Two of these axles go into each pool robot, 40,000 a year, each carrying a scrubbing roller across the hull in chlorinated or salted water. Sizes count from the robot's centre plane. Bearings with 8.2 mm bores lie from 152 to 161.7 mm on both sides. A driving wheel or pinion, 18.4 mm long and with a D-shaped bore whose flat is 3 mm from the axis, starts at 162 mm on one side; the other end may carry a loose wheel, 18.1 mm long. Both are kept by M4 screws and washers. Two roller hubs grip a 10 mm hexagon between 129 and 150.5 mm. A track can pull 120 N sideways at 181 mm, and a jammed roller takes 4 N m. The moulded hull may come out 1.8 mm narrow or 1.6 mm wide.

Hexagon bar of 316 stainless steel gives the hubs their drive without a key, so only the ends need machining. The bar is sawn, turned to 8 mm journals, drilled and tapped M4 at both ends, and milled with one flat 18.5 mm long.

The weakest place is where the flat begins, just outside the bearing: 120 N x 19 mm on a section modulus of about 42 mm³ gives 55 MPa. A jam adds about 56 MPa of torsion at the flat, 40% more than in a full 8 mm round. Both are low for this steel.

The hull's width varies, so only the driven end locates the axle, with its shoulder 0.3 mm from the bearing. The other shoulder stands 1.5 mm clear. Together they absorb a hull 1.8 mm narrow. The free journal is longer, which keeps the loose wheel from being clamped.

The part in CadQuery (millimetres):

```python
"""Brush axle."""

import math
import cadquery as cq

TRACK_Y = 162
SHAFT_D, SHAFT_FLAT, SHAFT_END, AXLE_AF, TAP_DEPTH = 8, 3, 180.5, 10, 11
BUSH_LIP = 2
END_PLAY = 0.3
END_FLOAT, FREE_END = 1.2, SHAFT_END + 0.6  # a roller is located at its driven end: the chassis may be 1.8 narrow or 1.6 wide before it binds
FRAME_Y = 154

SHOULDER_Y = FRAME_Y - BUSH_LIP - END_PLAY


def journal(body, side, length):
    """A shaft's bearing end, with an M4 hole for the screw that keeps its wheel."""
    return (
        body.faces(side).workplane()
        .circle(SHAFT_D / 2).extrude(length)
        .faces(side).edges().chamfer(0.5)
        .faces(side).workplane()
        .cboreHole(3.3, 4, TAP_DEPTH, depth=TAP_DEPTH + 3)
    )


axle = (
    cq.Workplane("XY", origin=(0, 0, END_FLOAT - SHOULDER_Y))
    .polygon(6, AXLE_AF / math.cos(math.pi / 6))
    .extrude(2 * SHOULDER_Y - END_FLOAT)
)
axle = journal(axle, ">Z", SHAFT_END - SHOULDER_Y)
axle = journal(axle, "<Z", FREE_END + END_FLOAT - SHOULDER_Y)

flat = cq.Workplane("XY", origin=(SHAFT_FLAT, 0, TRACK_Y)).box(
    SHAFT_D - SHAFT_FLAT, 2 * SHAFT_D, SHAFT_END - TRACK_Y, centered=(False, True, False)
)

result = axle.cut(flat)
```
